Under the drawers of a chilled cabinet, a pan must catch what is spilt and keep it from the electrics below. Datum: cell centre line on top of the floor foam, x right, y rearward, in mm.

- The cell is 366 wide, from y = -252 to y = 220. A 20 mm square upright fills each rear corner.
- Five screws that hold the cabinet lie under the pan, at (0, -205), (±140, 180) and (±160, -112). A key must reach them with the pan in place. Blind rubber grommets for 12 mm holes are to hand.
- The front frame's opening starts at z = 29; the lowest drawer runs at z = 33.
- It holds at least 3 litres.
- 5 °C, wet, wiped with mild cleaner. It lies on foam and bears only the liquid. 100 a year.

Three litres over this floor is a layer of about 18 mm. A rim of 24 mm gives 3.7 litres to the brim (359 x 465 x 22 mm inside), and still lies 5 mm below the frame's opening and 9 mm below the drawer.

A seamless tray this size is a natural thermoforming. Two-millimetre HIPS forms easily, stands cold and damp, and needs no stiffness, as foam bears the whole floor. The walls draft by 5° so that the pan leaves its tool. The 4 mm radius at the foot and the 9 mm corners in plan keep the sheet from thinning, and wipe clean.

The rim stays 0.5 mm off the walls, and steps in round the two uprights. A 12 mm hole over each screw takes a rubber plug, so the cabinet can be released without lifting the pan out.

CAD program (CadQuery, mm):

```python
"""Floor liner. A pan of 3.7 litres to the brim, with a plugged hole over each floor screw; the bead of silicone between its rim and the walls is left out"""

import math
import cadquery as cq


def both(*points):
    """Each point and its mirror image."""
    return [(side * x, *rest) for x, *rest in points for side in ((1, -1) if x else (1,))]


CABINET_POSTS, SLIM_POSTS = both((0, -205), (140, 180)), both((160, -112))
CELL_HALF = 183
CELL_FRONT = -252
CELL_BACK = 220
UPRIGHT = 20
FLOOR_PLUG_D = 12  # over each screw that holds the cabinet to the base
PAN_WALL = 1.8
PAN_DRAFT = 5
PAN_EDGE_R = 4
PAN_CORNER_R = 7
FLOOR_PAN_H = 24


def tan(degrees):
    return math.tan(math.radians(degrees))


def profile(*corners):
    """A face through corners (u, v, radius), counterclockwise."""
    face = cq.Face.makeFromWires(cq.Wire.makePolygon([cq.Vector(u, v, 0) for u, v, _ in corners], close=True))
    for u, v, radius in corners:
        corner = min(face.Vertices(), key=lambda p: math.hypot(p.X - u, p.Y - v))
        face = face.fillet2D(radius, [corner])
    return face


def symmetric(*corners):
    """A profile from the corners of its +u half."""
    return profile(*corners, *[(-u, v, radius) for u, v, radius in corners[::-1]])


def pan_body(plan, high, inset=0.0, above=0.0):
    """A formed tray as a solid; plan draws its rim, drawn in by so much."""
    rims = [
        plan(inset + (high - z) * tan(PAN_DRAFT)).moved(cq.Location(cq.Vector(0, 0, z))).outerWire()
        for z in (inset, high + above)
    ]
    tub = cq.Workplane(obj=cq.Solid.makeLoft(rims, True))
    return tub.faces("<Z").edges().fillet(PAN_EDGE_R - inset)


def pan(plan, high):
    return pan_body(plan, high).cut(pan_body(plan, high, PAN_WALL, 1))


def liner_plan(inset):
    half, notch = CELL_HALF - 0.5 - inset, CELL_HALF - UPRIGHT - 4 - inset
    step, r = CELL_BACK - UPRIGHT - 0.5 - inset, PAN_CORNER_R + 2 - inset
    return symmetric(
        (half, CELL_FRONT + 0.5 + inset, r),
        (half, step, r),
        (notch, step, 4 + inset),
        (notch, CELL_BACK - 0.5 - inset, r),
    )


holes = (
    cq.Workplane("XY")
    .pushPoints(CABINET_POSTS + SLIM_POSTS)
    .circle(FLOOR_PLUG_D / 2)
    .extrude(FLOOR_PAN_H)
)

result = pan(liner_plan, FLOOR_PAN_H).cut(holes)
```
